This is the body of a small guided air cylinder; it holds every moving part and bolts to a machine. Distances run from its front face; the stroke axis lies 16 mm above the mounting face.

- Piston: 16 mm, end chambers at 14.1 and 50.5 mm.
- End caps: 17.95 mm, O-rings 18.6 mm outside, inner shoulders 7.5 mm from each end, 19 × 1 internal retaining rings.
- Guides 46 mm apart: bushes 15 × 25 mm, wipers 18 × 3 mm; 12 mm rods reach 57 mm and need a key from behind.
- M5 air ports on top, 12.2 mm off-axis, at 12 and 47.4 mm; spares on that side.
- Two size 8 switch slots on top.
- Mounting at 22 mm, 23 mm apart: M4 from above, M5 and 9 mm sleeves below. Rear: two M5, 22 × 20 mm diagonal.
- 15 bar proof; 900 N blows on either cap.
- Room 75 × 40 × 65 mm; 10,000 yearly.

Three parallel bores and two full-length slots suit an aluminium extrusion, sawn to 58 mm and machined. The 67 × 32 mm section leaves 3 mm outside the bush seats and 3.1 mm between cylinder and slot floors.

Each cap mouth is 19 mm wide, so the 18.6 mm O-ring passes the ring groove untouched before a 30° lead-in takes it into the 18 mm seat. A 16.8 mm relief at the front spares the piston seal as it passes the air opening.

Guide seats end at a shoulder 28.5 mm deep, which locates the bushes. Behind it the bores narrow to 13 mm and stay open, so rods trap no air and a key reaches them.

Air goes down a 2.5 mm drilling beside the bore, then through a slanted 2 mm one drilled from the bore's mouth. The rear M5 holes sit on the diagonal that misses the rear port. A wall of only about 0.55 mm remains between a counterbore and a slot. Anodising hardens the honed bore.

CAD program (CadQuery, mm):

```python
"""Housing."""

from math import cos, radians, sin, tan
import cadquery as cq

BORE = 16
STROKE = 20
GUIDE_PITCH = 46
YOKE_GAP = 2
M5 = 5
PITCH = {M5: 0.8}
TAP_DRILL = {M5: 4.2}
TAP_LEAD = {thread: 2.5 * PITCH[thread] for thread in TAP_DRILL}  # from the last full turn to the end of the thread
TAP_ROOM = {thread: 1.5 * PITCH[thread] for thread in TAP_DRILL}  # drilled on beyond that
DRILL_POINT = 140
LEAD_IN = 0.3
EDGE = 0.2
SEAL_LEAD, SEAL_LEAD_ANGLE = 0.4, 30  # radial size of the chamfers that a seal passes
BLOCK_W, BLOCK_H, BLOCK_L, BLOCK_R = 67, 32, 58, 1
AXIS_Z = BLOCK_H / 2
GUIDE_XS = (-GUIDE_PITCH / 2, GUIDE_PITCH / 2)
SLOT_PITCH, SLOT_MOUTH, SLOT_W, SLOT_DEPTH = 8, 5.2, 6.4, 5  # T-slots for size 8 proximity switches
SLOT_LIP, SLOT_LIP_R, SLOT_FLOOR_R = 1.4, 0.5, 1
CAP_MOUTH_D, CAP_MOUTH_L = 19, 3.5  # wider than the free O-ring, which so passes the ring groove untouched
CAP_SEAT_D, CAP_SEAT_L = 18, 7.5
RING_GROOVE_D, RING_GROOVE_W, RING_GROOVE_AT = 20, 1.1, 1.5  # groove for DIN 472 19 x 1
RELIEF_D = 16.8  # takes the piston seal over the front air way unharmed
GUIDE_VOID_D = 13  # open at the rear: the rods trap no air, and a key reaches them
BUSH_SEAT_D, BUSH_SEAT_L = 15, 28.5
SCRAPER_D, SCRAPER_L = 18, 3  # for a wiper ring 12 x 18 x 3
PORT_X, FRONT_PORT_Y, REAR_PORT_Y = 12.2, 12, 47.4  # M5 x 0.8 air ports
PORT_YS = (REAR_PORT_Y, FRONT_PORT_Y)
PORT_FULL_L = 4.7  # full thread in all four ports, for studs to 4.5 long
PORT_THREAD_L = PORT_FULL_L + TAP_LEAD[M5]
PORT_DRILL_L = PORT_THREAD_L + TAP_ROOM[M5]
SIDE_PORT_Z = 26
DOWN_WAY_D, DOWN_WAY_L, CROSS_WAY_D = 2.5, 17.5, 2  # drilled air ways
CROSS_WAY_L = BLOCK_W / 2 - PORT_X
SLANT_WAY_D, SLANT_WAY_L = 2, 7  # from each end chamber to its down way, drilled through the bore's mouth
SLANT_ANGLES = (30, -35)  # rear and front, from the block's width
MOUNT_PITCH, MOUNT_Y, MOUNT_CBORE_D, MOUNT_CBORE_L = 23, 22, 7.5, 4.6  # for ISO 4762 M4 from above
MOUNT_XS = (-MOUNT_PITCH / 2, MOUNT_PITCH / 2)
SLEEVE_D, SLEEVE_L, MOUNT_THREAD_L = 9, 2.1, 12  # 9 H7 for centring sleeves, M5 from below
REAR_MOUNTS = ((-11, 10), (11, -10))  # M5 in the rear face, from the axis
REAR_THREAD_L, REAR_DRILL_L = 9, 11.5
ROD_RECESS_L = 2
ROD_L = 44
ROD_SUNK = 3.2
CUSHION_L = 2.7
ROD_START_Y = -YOKE_GAP - ROD_RECESS_L
PISTON_Y = ROD_START_Y + ROD_L - ROD_SUNK
FRONT_STOP_Y = PISTON_Y - CUSHION_L - STROKE
CAP_SUNK = RING_GROOVE_AT + RING_GROOVE_W


def point_length(d):
    return d / 2 / tan(radians(DRILL_POINT / 2))


def bore_tool(*corners):
    """Solid of a round hole that runs down from z = 0, through corners given as (diameter, depth)."""
    wall = [(d / 2, -depth) for d, depth in corners]
    floor = [(0, wall[-1][1])] if wall[-1][0] else []
    return cq.Workplane("XZ").polyline([(0, wall[0][1]), *wall, *floor]).close().revolve(360, (0, 0, 0), (0, 1, 0))


def mouth(d, depth=0, size=LEAD_IN):
    """Corners of a chamfered hole mouth."""
    return (d + 2 * size, depth), (d, depth + size)


def seal_lead_length(size):
    return size / tan(radians(SEAL_LEAD_ANGLE))


def seal_mouth(d, depth=0, size=SEAL_LEAD):
    """Corners of a mouth that a seal passes."""
    return (d + 2 * size, depth), (d, depth + seal_lead_length(size))


def drilled_end(d, depth):
    return (d, depth), (0, depth + point_length(d))


def tapped_hole(thread, thread_l, drill_l, size=LEAD_IN):
    core = TAP_DRILL[thread]
    return bore_tool(*mouth(thread, size=size), (thread, thread_l), (core, thread_l), *drilled_end(core, drill_l))


def extrusion():
    """The extruded block, with its two sensor slots; the mounting face lies on z = 0."""
    shoulder = BLOCK_H - SLOT_LIP - (SLOT_W - SLOT_MOUTH) / 2
    floor = BLOCK_H - SLOT_DEPTH
    flank = [(SLOT_W / 2, floor), (SLOT_W / 2, shoulder), (SLOT_MOUTH / 2, BLOCK_H - SLOT_LIP), (SLOT_MOUTH / 2, BLOCK_H)]
    slot = cq.Workplane("XZ").polyline(flank + [(-x, z) for x, z in reversed(flank)]).close().extrude(-BLOCK_L)
    split = floor + SLOT_FLOOR_R
    lips = cq.selectors.BoxSelector((-SLOT_PITCH, 0, split), (SLOT_PITCH, BLOCK_L, BLOCK_H + 1))
    floors = cq.selectors.BoxSelector((-SLOT_PITCH, 0, floor - 1), (SLOT_PITCH, BLOCK_L, split))
    return (
        cq.Workplane("XZ", origin=(0, 0, AXIS_Z))
        .rect(BLOCK_W, BLOCK_H)
        .extrude(-BLOCK_L)
        .edges("|Y")
        .fillet(BLOCK_R)
        .cut(slot.translate((-SLOT_PITCH / 2, 0, 0)))
        .cut(slot.translate((SLOT_PITCH / 2, 0, 0)))
        .edges("|Y")
        .edges(lips)
        .fillet(SLOT_LIP_R)
        .edges("|Y")
        .edges(floors)
        .fillet(SLOT_FLOOR_R)
    )


def slant_ways():
    """For each port, a plane on its down way whose z points along the slanted way, into the end chamber."""
    return [cq.Plane((PORT_X, y, AXIS_Z), (0, 0, 1), (-cos(radians(angle)), sin(radians(angle)), 0))
            for y, angle in zip(PORT_YS, SLANT_ANGLES)]


def cut_at(body, tool, plane, points=((0, 0),)):
    """Cut the tool from the body at each point of the plane."""
    for x, y in points:
        body = body.cut(tool.val().moved(plane.location * cq.Location((x, y, 0))))
    return body


front = cq.Plane((0, 0, AXIS_Z), (1, 0, 0), (0, -1, 0))
rear = cq.Plane((0, BLOCK_L, AXIS_Z), (1, 0, 0), (0, 1, 0))
top = cq.Plane((0, 0, BLOCK_H), (1, 0, 0), (0, 0, 1))
side = cq.Plane((BLOCK_W / 2, 0, 0), (0, 1, 0), (1, 0, 0))
underside = cq.Plane((0, 0, 0), (1, 0, 0), (0, 0, -1))
cap_seat = (*mouth(CAP_MOUTH_D), (CAP_MOUTH_D, RING_GROOVE_AT), (RING_GROOVE_D, RING_GROOVE_AT), (RING_GROOVE_D, CAP_SUNK), (CAP_MOUTH_D, CAP_SUNK),
            (CAP_MOUTH_D, CAP_MOUTH_L), *seal_mouth(CAP_SEAT_D, CAP_MOUTH_L), (CAP_SEAT_D, CAP_SEAT_L))
front_seat = bore_tool(*cap_seat, (RELIEF_D, CAP_SEAT_L), (RELIEF_D, FRONT_STOP_Y), *seal_mouth(BORE, FRONT_STOP_Y, LEAD_IN))
rear_seat = bore_tool(*cap_seat, *seal_mouth(BORE, CAP_SEAT_L, LEAD_IN))
guide_bore = bore_tool(*mouth(SCRAPER_D), (SCRAPER_D, SCRAPER_L), *mouth(BUSH_SEAT_D, SCRAPER_L), (BUSH_SEAT_D, BUSH_SEAT_L),
                       (GUIDE_VOID_D, BUSH_SEAT_L), (GUIDE_VOID_D, BLOCK_L - LEAD_IN), (GUIDE_VOID_D + 2 * LEAD_IN, BLOCK_L))
port = tapped_hole(M5, PORT_THREAD_L, PORT_DRILL_L)
down_way, cross_way = (bore_tool((d, 0), *drilled_end(d, length)) for d, length in ((DOWN_WAY_D, DOWN_WAY_L), (CROSS_WAY_D, CROSS_WAY_L)))
screw_hole = bore_tool(*mouth(MOUNT_CBORE_D, size=EDGE), (MOUNT_CBORE_D, MOUNT_CBORE_L), *mouth(TAP_DRILL[M5], MOUNT_CBORE_L), (TAP_DRILL[M5], BLOCK_H))
sleeve_seat = bore_tool(*mouth(SLEEVE_D), (SLEEVE_D, SLEEVE_L), *mouth(M5, SLEEVE_L), (M5, MOUNT_THREAD_L))
rear_mount = tapped_hole(M5, REAR_THREAD_L, REAR_DRILL_L)

housing = extrusion()
# Cylinder bore with a cap seat and ring groove at each end
housing = housing.cut(cq.Workplane(front).circle(BORE / 2).extrude(-BLOCK_L))
for face, seat in ((front, front_seat), (rear, rear_seat)):
    housing = cut_at(housing, seat, face)
# Guide bores
housing = cut_at(housing, guide_bore, front, [(x, 0) for x in GUIDE_XS])
# Ports and air ways
for tool in (port, down_way):
    housing = cut_at(housing, tool, top, [(PORT_X, y) for y in PORT_YS])
for tool in (port, cross_way):
    housing = cut_at(housing, tool, side, [(y, SIDE_PORT_Z) for y in PORT_YS])
for plane in slant_ways():
    housing = housing.cut(cq.Workplane(plane).circle(SLANT_WAY_D / 2).extrude(SLANT_WAY_L))
# Mounting holes
housing = cut_at(housing, screw_hole, top, [(x, MOUNT_Y) for x in MOUNT_XS])
housing = cut_at(housing, sleeve_seat, underside, [(x, -MOUNT_Y) for x in MOUNT_XS])
housing = cut_at(housing, rear_mount, rear, [(x, -z) for x, z in REAR_MOUNTS])

result = housing
```
